Design the sliding block that ends the turn of a robot's first axis. The turret's finger strikes it, pushes it along a fixed shaft, and drives it into a crush tube.

Datum: the turning axis and the mounting plane. The shaft is Ø45, runs along y, and lies at x = 348, z = 222. A tube of Ø51 outside waits round it on each side, its end at y = ±70; the block must have slid 44 when it gets there. The finger passes at z = 258 to 279, reaches out to x = 326 and is about 40 wide.

Below the block is a machined floor at z = 186. In front of x = 307 the base rises to z = 205. The block must not tip round its shaft. The drive pushes with 39 kN at peak, and a folding tube resists with about 90 kN. In an overrun the tube folds up by 63 and, with the block's friction on the shaft, takes 7.2 kJ. Oil mist; 300 a year.

The tubes and the travel set the width: 2 × (70 − 44) = 52 mm. The rest follows from a tooth that the finger can catch and a body that it passes over.

The tooth is 30 wide and 38 long and rises from z = 251 to 279. The body's top at 251 leaves 7 mm under the finger. In an overrun the tooth pushes against the tube and the block's friction together, on average with 7,200 / 0.063 = 114,000 N. Acting 17.5 above the root, this bends it with 114,000 × 17.5 / (38 × 30² / 6) = 350 MPa. That calls for 42CrMo4, bought quenched and tempered, so nothing warps after milling.

The front is stepped back below z = 222, so the tooth can reach forward over the base. The flat underside runs 0.5 above the floor, which keeps the block from tipping. The bore is 45.05, a sliding fit, and the end faces round it cover the whole tube.

The model, in OpenSCAD:

```openscad
// Stop block.

$fn = 96;

eps = 0.01;
LEAD_IN = 0.6;

STOP_X = [301, 339];
STOP_Z = [222, 279];
STOP_TOOTH = 30;
STOP_WIDTH = 52;
STOP_FLOOR = 186;
STOP_SHAFT = 45;
STOP_BODY = [316, 396, STOP_FLOOR + 0.5, 251];  // x from, x to, z from, z to
STOP_AXIS = [348, 0, 222];

// A box between two opposite corners.
module block(low, high) {
    translate(low) cube(high - low);
}

// A bore down from z = 0, with a lead-in at its mouth.
module bore(d, depth) {
    r = d / 2;
    rotate_extrude()
        polygon([[0, -depth - 1], [r, -depth - 1], [r, -LEAD_IN],
                 [r + LEAD_IN, 0], [r + LEAD_IN, eps], [0, eps]]);
}

module stop_blank() {
    block([STOP_X[0], -STOP_WIDTH / 2, STOP_BODY[2]],
          [STOP_BODY[1], STOP_WIDTH / 2, STOP_Z[1]]);
}

module stop_cuts() {
    // front step
    block([STOP_X[0] - 1, -STOP_WIDTH / 2 - 1, STOP_BODY[2] - 1],
          [STOP_BODY[0], STOP_WIDTH / 2 + 1, STOP_Z[0]]);

    // rear step
    block([STOP_X[1], -STOP_WIDTH / 2 - 1, STOP_BODY[3]],
          [STOP_BODY[1] + 1, STOP_WIDTH / 2 + 1, STOP_Z[1] + 1]);

    // near and far sides of the tooth
    for (s = [0, 1])
        mirror([0, s, 0])
            block([STOP_X[0] - 1, STOP_TOOTH / 2, STOP_BODY[3]],
                  [STOP_X[1] + 1, STOP_WIDTH / 2 + 1, STOP_Z[1] + 1]);

    // shaft
    translate(STOP_AXIS + [0, STOP_WIDTH / 2, 0])
        rotate([-90, 0, 0])
            bore(STOP_SHAFT + 0.05, STOP_WIDTH);
}

difference() {
    stop_blank();
    stop_cuts();
}
```
